A dolly's drawbar ends in two drums that a tug clamps between two 45° slopes. Under pull the drums try to climb out, and this part must hold them down. Datum: the centre of the hitch, at the level of the drums' undersides.

- Catches under both slopes: lower edges 20 mm up, 78 mm ahead of and behind the centre, in notches 150 mm wide.
- Hangs from two fore-and-aft webs, 40 to 55 mm either side of the centre and 110 mm long.
- Upward load: up to 34 kN, perhaps all on one slope: 20 kN from the clamping, and 14 kN more at the peak pull.
- Nothing may reach below the drums, which must also stand upright on the floor when uncoupled.
- A bearing of 68 mm diameter and its central screw lie above and are serviced from below.
- The slopes close from front and rear, slightly out of line.
- 40 a year.

Between the drums' undersides and the edges of the slopes there are exactly 20 mm, so a 20 mm plate fills the height. Its underside is then level with the drums, and the same plate keeps them from rolling over on the floor.

The load acts 23 mm beyond the end of the webs. At 34 kN that is 782 N m on a section 130 × 20 mm, or 90 MPa, so S355 plate has plenty in hand.

The width of 130 mm leaves 10 mm a side in the notches. Beyond 85 mm from the centre the plate narrows to blunt tips 135 mm out, which steer it into the notches when the drums stand a little off. Corners have a 15 mm radius so that they don't catch.

A 70 mm hole in the middle gives access to the screw and the bearing. Laser cutting makes the whole piece; it is then tumbled, welded and painted.

The part in CadQuery (millimetres):

```python
"""Keel. Its tips lead it into the notches, and it keeps the drums upright on the floor; the bearing's central screw is reached through its hole."""

import cadquery as cq

THICK = 20
KEEL_T = THICK
KEEL_HALF = 65
KEEL_SHOULDER = 85
KEEL_TIP = (25, 135)
RACE_D = 68

right = [(KEEL_TIP[0], -KEEL_TIP[1]), (KEEL_HALF, -KEEL_SHOULDER), (KEEL_HALF, KEEL_SHOULDER), KEEL_TIP]
result = (
    cq.Workplane("XY")
    .polyline(right + [(-x, y) for x, y in right[::-1]])
    .close()
    .extrude(KEEL_T)
    .edges("|Z")
    .fillet(15)
    .faces(">Z")
    .workplane(origin=(0, 0, KEEL_T))
    .hole(RACE_D + 2)
)
```
